- Ties one pair of a motion platform's legs to a concrete slab. Six a year.
- Datum: the slab's surface, midway under the two leg pivots; x across, y toward the machine's centre.
- Leg pivots: x ±150, y 0, 175 mm up.
- A steel bearing block stands on the plate from y −190 to −390, 530 mm wide. In its underside are tapped M20 holes at x −220, 0 and 220, y −230 and −350, and 16 mm dowel holes at x ±220, y −290.
- Each leg pushes or pulls with up to 24.8 kN, in directions up to nearly upright, reversing all day. One that runs into its end buffer can do so with 60 kN.
- The slab is reinforced but not level. It takes M24 anchors.
- Dry hall, 15 to 30 °C.

Both legs pulling straight up lift with 49.6 kN, 190 mm inboard of the block's edge. The plate has to spread that over many anchors, so I make it 1,020 × 1,000 mm with eight holes for M24 anchors round its border, about 6.2 kN each.

The inner five anchors bend the plate at the block's edge with about 15 kN m. The block grips only 530 mm of the plate's width, so I count on no more: on a section of 530 × 40 mm that is 106 MPa, which S355 plate stands under reversing load. If both legs pull on their end buffers at once, with 120 kN, it is 15 kN an anchor and 256 MPa, still under the plate's yield of 345 MPa. Half the thickness would see four times the stress and bend eight times as far.

The block's screws come up from below, countersunk so that the underside stays flat; 40 mm leaves over 28 mm of steel above the cones. Four M20 levelling screws set the plate true on a rough slab. Non-shrink grout must then fill the gap under the whole plate, and harden before the anchors are tightened: on the four screws alone the plate would bend, and their tips would crush the concrete.

For six a year I flame cut the outline from plate and drill it in a jig. The two dowel holes are reamed together with the block, then the plate is painted, but for those holes and the faces that the block and its screws bear on.

CAD program (FreeCAD, mm):

```python
"""Floor plate."""

import FreeCAD as App
import Part
from FreeCAD import Vector

CLEAR = {3: 3.4, 4: 4.5, 5: 5.5, 6: 6.6, 8: 9, 10: 11, 12: 13.5, 16: 17.5, 20: 22, 24: 26}
PLATE_W, PLATE_OUT, PLATE_IN, PLATE_T, PLATE_CORNER = 1020, -490, 510, 40, 30
ANCHORS = [(x, y) for x in (-470, 0, 470) for y in (-435, 40, 460) if (x, y) != (0, 40)]
JACKS = [(x, y) for x in (-340, 340) for y in (-245, 260)]
BLOCK_NEAR = 190
BLOCK_SCREWS = [(x, y) for x in (-220, 0, 220) for y in (40, 160)]  # y from the inner face
SINK_D = 44.8  # countersink for ISO 10642 M20
BLOCK_DOWELS = [(-220, 100), (220, 100)]


def drilled(shape, spots, d, depth):
    """Plain holes."""
    return shape.cut([Part.makeCylinder(d / 2, depth, Vector(x, y, 0)) for x, y in spots])


def under_block(spots):
    return [(x, -BLOCK_NEAR - y) for x, y in spots]


def make_floor_plate():
    plate = Part.makeBox(PLATE_W, PLATE_IN - PLATE_OUT, PLATE_T, Vector(-PLATE_W / 2, PLATE_OUT, 0))
    plate = plate.makeFillet(PLATE_CORNER, [e for e in plate.Edges if e.BoundBox.ZLength > PLATE_T / 2])
    plate = drilled(plate, ANCHORS, 25, PLATE_T)  # M24 anchors
    plate = drilled(plate, JACKS, 20, PLATE_T)  # M20 levelling screws
    plate = drilled(plate, under_block(BLOCK_SCREWS), CLEAR[20], PLATE_T)
    plate = plate.cut([
        Part.makeCone(SINK_D / 2, 0, SINK_D / 2, Vector(x, y, 0))
        for x, y in under_block(BLOCK_SCREWS)
    ])
    return drilled(plate, under_block(BLOCK_DOWELS), 16, PLATE_T)


result = make_floor_plate()
Part.show(result)
```
